The straight length of a robot's forearm spans two metal spigots and shelters the cables between them. Each spigot is 83.4 mm across and 28 mm long, the shoulders behind them stand 448 mm apart, and each carries a hole for a 5 mm pin 14 mm from its shoulder, both at the same angle; the shoulders are 88.9 and 88.4 mm across, and the neighbouring upper arm leaves room for up to 100 mm. It must carry the elbow's 204 N m peak in a workshop with coolant splashes, in a run of 1,500 a year.

Nothing here changes along the length, so stock tube does the job: 6061-T6, 88.9 mm outside with a 3.175 mm wall, sawn to 448 mm and painted. It matches the shoulders closely and weighs about 1 kg.

Stock bores vary too much for a glued fit. Both ends are therefore bored to 83.6 mm, which leaves 0.1 mm round the spigot for adhesive. The seats are 29 mm deep, 1 mm more than the spigots, so the tube's ends close on the shoulders. A small chamfer leads each spigot in.

The bored ends are the thinnest section, with 2.65 mm of wall. Their section modulus is 15 cm³, so 204 N m gives 14 MPa before the pin hole's local rise. The 5.03 mm cross holes let pins pass into the spigots, where they are pressed in.

CAD program (build123d, mm):

```python
"""Forearm tube."""

from collections import namedtuple
from dataclasses import dataclass
from math import cos, radians, sin
from build123d import *

FOREARM = 586
LEAD = 0.5  # lead-in chamfer
PILOT_DEPTH = 3
SPONGE_FITTED = 1
BOARD_T = 1.6
HEAT_T = 3.04
HEAT_GAP = 2.96
POST_HEIGHT = 8
PLATE_POST_HEIGHT = 7
READER_HEIGHT = 5.5
Metric = namedtuple("Metric", "pitch clear head sink key")
METRIC = {2: Metric(0.4, 2.4, 3.8, 4.2, 1.5), 2.5: Metric(0.45, 2.9, 4.5, 4.8, 2), 3: Metric(0.5, 3.4, 5.5, 6, 2.5),
          4: Metric(0.7, 4.5, 7, 7.5, 3), 5: Metric(0.8, 5.5, 8.5, 9, 4), 6: Metric(1, 6.6, 10, 11, 5)}
Board = namedtuple("Board", "name d hole post_r notch_r power_r signal_r bore_r tie_r bridges")
WRIST_BOARD = Board("Wrist", 74, 15, 20, 31, 21.5, 26, 22.5, 6, (((-7.5, 15), 90), ((-22, 0), 180), ((-13, -10), 270)))


@dataclass(eq=False)
class Size:
    """One size of joint."""
    name: str
    d: float  # housing: barrel
    end: float  # from the seam to the cap's seat
    wall: float
    port_d: float
    port_x: float  # from the axis to the port's face
    port_z: float  # from the seam to the port's axis
    port_t: float
    blend: tuple  # radius in the crotch, and on the flanks
    mouth: float  # bore round the reducer
    deck_t: float  # the inner flange that carries the cartridge
    deck_bore: float
    ring_bore: float  # cap ring
    ring_h: float
    cap_circle: float
    cap_m: float
    cap_bore: float
    cap_land: float
    gear: int  # reducer: catalogue size
    ratio: int
    gear_d: float
    gear_h: float
    race_h: float
    cup_d: float
    cam_h: float
    recess_d: float
    spline_d: float
    spline_circle: float
    m: float  # structural screws
    count: int
    circle: float
    lengths: tuple  # output, spline, can and housing screws
    flange_t: float
    pilot: float
    can_d: float
    can_circle: float
    can_pilot: float  # how far the can enters the deck
    stator: tuple  # outside, bore, stack, end winding
    bearing: tuple  # name, bore, outside, width
    seal: tuple  # outside, width
    inner_seal: tuple  # bore, outside, width
    nose_lead: float  # off the diameter at the shaft's tip, to ISO 6194-1
    shaft_bore: float
    bush_d: float
    tube: tuple  # stock diameter, wall, turned ends
    brake: tuple  # outside, height, screw circle, screw, its length
    lead_hole: tuple  # diameter, radius
    board: Board
    torque: tuple  # motor, brake, joint rated, joint peak, N m
    amps: float  # rms in a phase, at the motor's torque
    brake_amps: float  # while it lifts
    speed: float
    grams: dict

    def __post_init__(self):
        self.r, self.journal = self.d / 2, self.bearing[1]
        self.room = self.r - self.wall
        self.z_shield = self.flange_t + self.gear_h
        self.z_cam = self.z_shield - 1 - self.cam_h
        self.z_front = self.z_shield + self.seal[1] + 1
        self.z_can = self.z_front + self.bearing[3]
        self.z_stack = self.z_can + 0.5 + self.stator[3]
        self.z_winding = self.z_stack + self.stator[2] + self.stator[3]
        self.z_rear = self.z_winding + self.m / 2
        self.z_brake = self.z_rear + self.bearing[3] + 3
        self.z_deck = self.z_brake - self.can_pilot
        self.z_hub = self.z_brake + 1.5 * self.m
        self.z_inner_seal = self.flange_t + 7
        self.z_reader = self.z_brake + self.brake[1]
        self.z_board = self.z_reader + READER_HEIGHT + POST_HEIGHT
        self.z_plate = self.z_board + BOARD_T + PLATE_POST_HEIGHT
        self.z_heat = self.z_board - HEAT_GAP - HEAT_T
        self.z_shaft_end, self.z_tube_end = self.z_reader - 1.5, self.z_reader + 3
        self.mouth_depth = self.flange_t + self.race_h + self.m + 2
        self.drive_d, self.flats = self.journal - 1, self.journal - 2.6
        self.can_lip = self.can_d - 3
        self.rotor_seat, self.encoder_seat = self.journal + 3, self.journal - 3
        self.tap_depth = 2 * self.m + 2.5  # takes the longest screw and the tap's lead
        self.cap_rebate, self.rebate_depth = self.cap_bore + 2 * self.cap_land, 2 + SPONGE_FITTED
        self.dowel_angle = 180 / self.count
        self.deck_root, self.deck_cove = 2 * self.m, self.m  # radii where the deck's rim and its faces meet the port's wall
        self.tie_spot = (self.cap_bore / 2 - 3.5, 2 + self.m / 2)


WRIST = Size("Wrist", d=89, end=111.5, wall=4, port_d=88.4, port_x=55, port_z=59, port_t=9, blend=(7, 40), mouth=83, deck_t=7, deck_bore=50,
             ring_bore=74, ring_h=3.5, cap_circle=83, cap_m=2, cap_bore=76, cap_land=1.5,
             gear=17, ratio=100, gear_d=80, gear_h=26, race_h=20, cup_d=43, cam_h=7, recess_d=62, spline_d=60, spline_circle=54,
             m=3, count=12, circle=74, lengths=(30, 12, 30, 45), flange_t=4, pilot=62, can_d=68, can_circle=60, can_pilot=1.5,
             stator=(52, 33, 12, 4.5), bearing=("6804", 20, 32, 7), seal=(28, 4), inner_seal=(17, 25, 5), nose_lead=2, shaft_bore=13.5, bush_d=14, tube=(12.7, 1.24, 12),
             brake=(46, 11.5, 39, 2.5, 12), lead_hole=(9.525, 25), board=WRIST_BOARD, torque=(0.45, 0.5, 34, 70), amps=3.2, brake_amps=0.125, speed=180,
             grams=dict(flexspline=290, spline=220, cam=55, stator=140, rotor=35, brake=90, disc=10, reader=10, motor_ring=8, output_ring=3, bush=3))
TUBE_D, TUBE_WALL = 88.9, 3.175
BEND_REACH = 80
TUBE_SEAT, TUBE_SEAT_DEPTH = 83.6, 29  # bored in both ends; it cleans up the widest stock tube
SPIGOT_LENGTH = TUBE_SEAT_DEPTH - 1
TUBE_PIN = 5
TUBE_PIN_ANGLE = 165
END_RIM = 3
TUBE_LENGTH = FOREARM - BEND_REACH - WRIST.port_x - END_RIM


def polar(r, angle):
    return r * cos(radians(angle)), r * sin(radians(angle))


def top(z):
    return Plane.XY.offset(z)


def under(z):
    return Plane((0, 0, z), (1, 0, 0), (0, 0, -1))


def side(angle, r, z):
    return Plane((*polar(r, angle), z), (0, 0, 1), (*polar(1, angle), 0))


Holes = namedtuple("Holes", "name kind face spots d depth through pitch", defaults=(False, None))


def pitch_of(h):
    return h.pitch or METRIC[h.d].pitch


def pilot_of(h):
    """Diameter and depth of the drilled hole under a tap or reamer."""
    if h.kind == "tap":
        return round(h.d - pitch_of(h), 2 if h.d < 3 else 1), h.depth + (0 if h.through else 2 * pitch_of(h))
    return round(h.d - 0.2, 1), h.depth + (0 if h.through else 0.6)


def cut_holes(table):
    """Cuts a table of holes out of the part in hand."""
    for h in table:
        steps = [(h.d, h.depth)] + ([pilot_of(h)] if h.kind in ("tap", "ream") and not h.through else [])
        for d, depth in steps:
            with BuildSketch(h.face) as mouths:
                with Locations(*h.spots):
                    Circle(d / 2)
            extrude(mouths.sketch, amount=-depth, mode=Mode.SUBTRACT)


def dowel_hole(face, spots, d, depth, through=False):
    return Holes("dowel hole", "ream", face, spots, d + 0.03, depth, through)


def pilot_recess(face, d, depth=PILOT_DEPTH):
    """Cuts the seat for a neighbour's pilot, with its lead-in."""
    with Locations(face):
        Cylinder(d / 2, depth, align=(Align.CENTER, Align.CENTER, Align.MAX), mode=Mode.SUBTRACT)
        Cone(d / 2, d / 2 + LEAD, LEAD, align=(Align.CENTER, Align.CENTER, Align.MAX), mode=Mode.SUBTRACT)


def pin_face(z=SPIGOT_LENGTH / 2, angle=TUBE_PIN_ANGLE):
    """Where a cross pin enters the tube."""
    return side(angle, TUBE_D / 2, z)


def pin_faces():
    return [pin_face(), pin_face(TUBE_LENGTH - SPIGOT_LENGTH / 2)]


def tube_holes():
    return [dowel_hole(face, [(0, 0)], TUBE_PIN, TUBE_WALL, True) for face in pin_faces()]


with BuildPart() as tube:
    with BuildSketch():
        Circle(TUBE_D / 2)
        Circle(TUBE_D / 2 - TUBE_WALL, mode=Mode.SUBTRACT)
    extrude(amount=TUBE_LENGTH)
    for face in (under(0), top(TUBE_LENGTH)):
        pilot_recess(face, TUBE_SEAT, TUBE_SEAT_DEPTH)
    cut_holes(tube_holes())

result = tube.part
```
